We need the turning shell of a geared wheel motor, 400 a year. Distances run outward from the face of the wheel's arm.

- From 8.3 to 18.3 mm: a shaft seal of 100 mm outside diameter, fitted from the arm's side.
- From 21 to 31 mm: a bearing 80 x 100 x 10, whose outer ring turns with the shell. It goes in from the outer side.
- Up to 105 mm: the still motor, 99.5 mm in diameter.
- At 108 mm: the face of a ring gear, 118 mm in diameter, with a centring spigot of 101.96 mm that reaches 1.5 mm inward. Six M4 screws on a 110 mm circle come through it.

The wheel's rim slides over the shell; once on, it is 120.2 mm inside at 108 mm, and wider toward the arm. The gear drives with up to 35 N m. The bearing carries about 230 N in a hard turn. Outside there is mud and water; inside, grease.

The rim allows 120.2 mm and the gear's flange is 118, so the shell is 118 mm outside. That leaves 1.1 mm all round for the rim to slide on.

It is turned from aluminium 6061-T6 tube, since a solid bar would mostly become chips.

The main bore is 102 mm. It centres the ring gear's spigot, clears the motor by 1.25 mm and lets the bearing pass to its seat. The seat is 99.98 mm, a press fit, because this ring turns under the load. Across 100 mm the aluminium grows about 0.0011 mm per kelvin more than the steel ring, so the 0.02 mm of grip is gone some 18 K above the temperature of assembly. The ring therefore goes in with retaining compound, which holds it when warm. A 95 mm shoulder stops the bearing on one side and separates it from the seal, which has its own 100 mm bore. The mouth has a slim cone that leads the seal's rim in.

The wall beside the motor is 8 mm. The M4 threads, 11 mm deep, lie in its middle and keep 2 mm of metal on each side. At 35 N m each screw's share is 35 / 0.055 / 6 = 106 N, which the clamped joint holds by friction.

The part in FreeCAD (millimetres):

```python
"""Drum."""

import math
import FreeCAD as App
import Part
from FreeCAD import Vector

DRUM = ((8, (118, 108)), (8, (100, 18.3), (95, 21), (99.98, 31), (102, 108)))
SEAL_LEAD_INS = {DRUM[1][1]: (0.4, 1)}
DRUM_BOLTS = (110, 6, 0)
DRUM_TAP = 11


def holes(part, d, z0, z1, at):
    return part.cut([Part.makeCylinder(d / 2, abs(z1 - z0), Vector(x, y, min(z0, z1))) for x, y in at])


PITCH = {2: 0.4, 2.5: 0.45, 3: 0.5, 4: 0.7, 5: 0.8, 6: 1, 8: 1.25}


def tapped(part, m, z0, z1, at):
    """Blind threads from z0 to z1, drilled three pitches deeper."""
    part = holes(part, m, z0, z1, at)
    return holes(part, round(m - PITCH[m] + 0.01, 1), z0, z1 + math.copysign(3 * PITCH[m], z1 - z0), at)


def circle_of(d, count, first):
    return [(d / 2 * math.cos(a), d / 2 * math.sin(a)) for a in (math.radians(first + k * 360 / count) for k in range(count))]


def stepped(steps, bore=False):
    """Radius and z along a turned face, with a lead-in chamfer on every edge that stands out."""
    z, *rest = steps
    way, line = -1 if bore else 1, []
    for k, (d, end) in enumerate(rest):
        before = way * (d - rest[k - 1][0]) / 2 if k else 9
        after = way * (d - rest[k + 1][0]) / 2 if k + 1 < len(rest) else 9
        a, b = (0.5 if drop >= 3 else min(max(drop, 0), 0.3) for drop in (before, after))
        a, length = SEAL_LEAD_INS.get((d, end), (a, max(a, 0.3)))
        line += [(d / 2 - way * a, z), (d / 2, z + length)] if a else [(d / 2, z)]
        line += [(d / 2, end - max(b, 0.3)), (d / 2 - way * b, end)] if b else [(d / 2, end)]
        z = end
    return list(dict.fromkeys((round(r, 4), round(z, 4)) for r, z in line))


def revolved(corners):
    points = [Vector(r, 0, z) for r, z in corners]
    section = Part.Face(Part.makePolygon(points + points[:1]))
    return section.revolve(Vector(0, 0, 0), Vector(0, 0, 1), 360)


def turned(outside, bore):
    return revolved(stepped(outside) + stepped(bore, True)[::-1])


end = DRUM[0][-1][1]
drum = turned(*DRUM)
drum = tapped(drum, 4, end, end - DRUM_TAP, circle_of(*DRUM_BOLTS))

result = drum
Part.show(result)
```
